This ring ends a welded pressure hull and seats its removable closure. Twelve are needed a year.

Distances run inward from the seal face; angles run from the top.

- Hull barrel: aluminium 6061, Ø600 outside, 12 mm wall, welded on. Nothing can be machined to a seal's accuracy after welding.
- Closure: Ø672 rim and Ø575.2 spigot, 30 long. O-rings seal on the face at Ø597 to 611 and in a Ø576 bore at 13; each is squeezed at least 1.1 mm.
- Closure fixings on Ø640: twelve M10 screws every 30° from 15°; Ø10 dowels, 15 deep, at ±60° and 180°.
- Outer skins: inside radius 359. M6 screws at 10 mm, at ±15°, ±60°, ±120° and ±165°; at 38 mm, M6 at ±15° and M10 at ±165°.
- Cables up to Ø16 pass outside the hull at ±32° and ±112°; water drains at 180°.
- Seawater at 3.0 MPa outside.

Welding pulls a ring out of true, and this one can't be corrected afterwards. So the ring gets a neck: a 48 mm thick disc carries the seals and screws, and a Ø600 neck runs on to 96 mm from the face, where the barrel is welded. Seal face, bore and a 3 mm lead-in are routed from 6061-T6 plate in one set-up before welding. The O-rings' squeeze of 1.1 mm or more covers the small movement that remains.

The neck has the barrel's wall. The end load of 3.0 MPa on Ø600 is about 850 kN, which gives 38 MPa over its section. Round the neck the same pressure gives up to twice that, 3.0 × 600 / (2 × 12) = 75 MPa. Beside the weld 6061 yields at about 105 MPa, so the neck bears 0.7 of that there. A 4 mm fillet eases the corner under the disc.

The 48 mm disc has room for both rows of rim screws, at 10 and 38 mm, and for M10 threads 25 deep. Its rim reaches radius 358.9, just inside the skins. Five notches, 28 wide and cut down to radius 338, pass cables and water.

The part in build123d (millimetres):

```python
"""Hull flange. The neck keeps the barrel's weld away from the seals, so that face and bore are finished before welding.

The weld then moves either by 0.06 at most at its O-ring, which is squeezed by more than 1."""

import math
from build123d import *

SKIN_R = 365
SKIN_WALL = 6
SKIN_PLAY = 0.1
STUD_ANGLE = 165
SKIN_ANGLES = (15, 165)
RING_ANGLES = (15, 60, 120, 165)
HULL_D = 600
HULL_WALL = 12
HULL_BORE, RING_R = HULL_D - 2 * HULL_WALL, SKIN_R - SKIN_WALL - SKIN_PLAY
FLANGE_T = 48
NECK_END = 96
SHELL_ROW = 10
SKIN_ROW = 38
NECK_FILLET = 4
NOTCH_W, NOTCH_R, TOP_NOTCH, SIDE_NOTCH = 28, 338, 32, 112  # ways for cables and water
CLOSURE_PCD = 640
CLOSURE_SCREWS = 12
DOWEL_D = 10
DOWEL_L = 30
RIM_DOWEL_ANGLES = (30, 150, 270)
HULL_LEAD_IN = 3
PITCH = {3: 0.5, 5: 0.8, 6: 1, 8: 1.25, 10: 1.5, 12: 1.5, 16: 1.5, 20: 1.5, 24: 1.5}  # from M12 the fine threads of connectors
UP = (Align.CENTER, Align.CENTER, Align.MIN)
DOWN = (Align.CENTER, Align.CENTER, Align.MAX)
AFT = (1, 0, 0)
STARBOARD = (0, 1, 0)
ABOVE = (0, 0, 1)
BELOW = (0, 0, -1)


def sin(degrees):
    return math.sin(math.radians(degrees))


def cos(degrees):
    return math.cos(math.radians(degrees))


def at(point, axis=ABOVE, x=None):
    """A place whose z points along axis."""
    return Plane(point, x or (STARBOARD if abs(Vector(axis).X) > 0.9 else AFT), axis).location


def circle(pcd, count, z=0, start=0, axis=ABOVE):
    return [at((pcd / 2 * cos(start + 360 * k / count), pcd / 2 * sin(start + 360 * k / count), z), axis) for k in range(count)]


def both_sides(angles):
    return [*angles, *(-a for a in angles)]


def hole(d, depth):
    """At each current location, down its z."""
    with Locations((0, 0, 1)):
        Cylinder(d / 2, depth + 1, align=DOWN, mode=Mode.SUBTRACT)


def tap_drill(size, pitch=None):
    return round(size - (pitch or PITCH[size]) + 0.01, 1)


def tapped(size, depth, drilled=None):
    """A thread, in a core hole that runs three pitches deeper unless its depth is given."""
    hole(size, depth)
    hole(tap_drill(size), drilled or depth + 3 * PITCH[size])


def on_rim(z, angle):
    """On the rim of a ring that lies flat with its top towards y."""
    return at((RING_R * sin(angle), RING_R * cos(angle), z), (sin(angle), cos(angle), 0), ABOVE)


def rim_notches(angles):
    for angle in angles:
        with Locations(Rot(0, 0, angle) * Pos(0, NOTCH_R + NOTCH_W)):
            RectangleRounded(NOTCH_W, 2 * NOTCH_W, 11, mode=Mode.SUBTRACT)


RIM_DOWELS = [Rot(0, 0, angle) * Pos(CLOSURE_PCD / 2, 0) for angle in RIM_DOWEL_ANGLES]

with BuildPart() as flange:
    with BuildSketch():
        Circle(RING_R)
        rim_notches([*both_sides((TOP_NOTCH, SIDE_NOTCH)), 180])
    extrude(amount=FLANGE_T)
    Cylinder(HULL_D / 2, NECK_END, align=UP)
    fillet(flange.edges().filter_by(GeomType.CIRCLE).filter_by(lambda edge: abs(edge.radius - HULL_D / 2) < 0.01).sort_by(Axis.Z)[0], NECK_FILLET)
    Hole(HULL_BORE / 2)
    chamfer(flange.faces().sort_by(Axis.Z)[0].inner_wires()[0].edges(), HULL_LEAD_IN)
    with Locations(*[at(dowel.position, BELOW) for dowel in RIM_DOWELS]):
        hole(DOWEL_D, DOWEL_L / 2)
    with Locations(*circle(CLOSURE_PCD, CLOSURE_SCREWS, 0, 15, BELOW)):
        tapped(10, 25)
    with Locations(*[on_rim(SHELL_ROW, a) for a in both_sides(RING_ANGLES)], *[on_rim(SKIN_ROW, a) for a in both_sides(SKIN_ANGLES[:1])]):
        tapped(6, 16)
    with Locations(*[on_rim(SKIN_ROW, a) for a in both_sides([STUD_ANGLE])]):
        tapped(10, 21)

result = flange.part
```
